Most of the equipment of a control cabinet is wired on one plate at the bench and then lowered in through an opening 460 mm in x and 450 mm in y. Design the plate; 100 a year.

Datum: plate centre, x and y in mm. It stands on six M5 standoffs at (±210, 0/±210), 6.5 above the cabinet's floor. Six servo drives take M4 screws at x = ±35, ±105 and ±175, y = 35 and 209. A rail takes M4 at x = −200, −20 and 160, y = −90; a mains filter takes M4 at x = −12 and 92, y = −185. A circuit board needs four M3 standoffs at x = −180 and −50, y = −208 and −162.

Cables rise through the centre and need Ø70. An earth screw in the floor at (−130, −3) needs Ø24 of clearance. The load is about 11 kg; the plate must also conduct to earth.

The plate has to be a screw base, a carrier and an earthed surface at once. Zinc-plated S235 does all three; paint would have to be scraped off under every earth contact. The plate's own earth lead has an M4 hole to itself at (−205, −180), tapped like the others. On a fixing screw the lead would come off with the screw; EN 60204-1 wants a connecting point with no other function.

At 4 mm thick it takes M4 threads directly, with nearly six turns each. That saves 18 nuts that nobody could reach once the plate is in the cabinet. Screw ends that come through have the 6.5 mm gap below.

It is 440 mm square, which leaves at least 5 mm a side in the opening and 10 mm from the fixing holes' centres to the edge. The corners are rounded to 4 mm.

Laser cutting makes the outline and every hole, and only the M4 holes are tapped afterwards. The six fixing holes are 5.5 mm, for M5. The board's holes are 4.2 mm, for pressed-in standoffs. The 70 mm centre hole and the 24 mm earth hole are plain cuts.

The part in CadQuery (millimetres):

```python
"""Mounting plate."""

import cadquery as cq

CLEARANCE = {3: 3.4, 4: 4.5, 5: 5.5, 6: 6.6, 8: 9, 12: 13.5}
STANDOFF = {3: 4.2, 5: 7.1}
SHEET_R = 4
PANEL_RISER_D = 70
BASE_EARTH_AT = (-130, -3)
BASE_EARTH_D = 24
PANEL_W = 440
PANEL_T = 4
PANEL_SCREWS = [(x, y) for x in (-210, 210) for y in (-210, 0, 210)]
PANEL_EARTH_AT = (-205, -180)  # M4, for the plate's own earth lead alone
DRIVE_X = (175, 105, 35, -35, -105, -175)
DRIVE_Y = 122
DRIVE_HOLES = 174
RAIL_X = -20
RAIL_Y = -90
RAIL_SCREWS = (-180, 0, 180)
FILTER_AT = (40, -185)
FILTER_HOLES = 104
BOARD_AT = (-115, -185)
BOARD_HOLES = [(x, y) for x in (-65, 65) for y in (-23, 23)]
PANEL_TAPS = ([(x, DRIVE_Y + s * DRIVE_HOLES / 2) for x in DRIVE_X for s in (-1, 1)] + [(RAIL_X + x, RAIL_Y) for x in RAIL_SCREWS]
              + [(FILTER_AT[0] + s * FILTER_HOLES / 2, FILTER_AT[1]) for s in (-1, 1)])
BOARD_POSTS = [(BOARD_AT[0] + x, BOARD_AT[1] + y) for x, y in BOARD_HOLES]


plate = (
    cq.Workplane("XY")
    .box(PANEL_W, PANEL_W, PANEL_T, centered=(True, True, False))
    .edges("|Z").fillet(SHEET_R)
)
for points, d in (
    ([(0, 0)], PANEL_RISER_D),
    ([BASE_EARTH_AT], BASE_EARTH_D),
    (PANEL_SCREWS, CLEARANCE[5]),
    ([*PANEL_TAPS, PANEL_EARTH_AT], 4),
    (BOARD_POSTS, STANDOFF[3]),
):
    plate = plate.faces(">Z").workplane(origin=(0, 0, PANEL_T)).pushPoints(points).hole(d)

result = plate
```
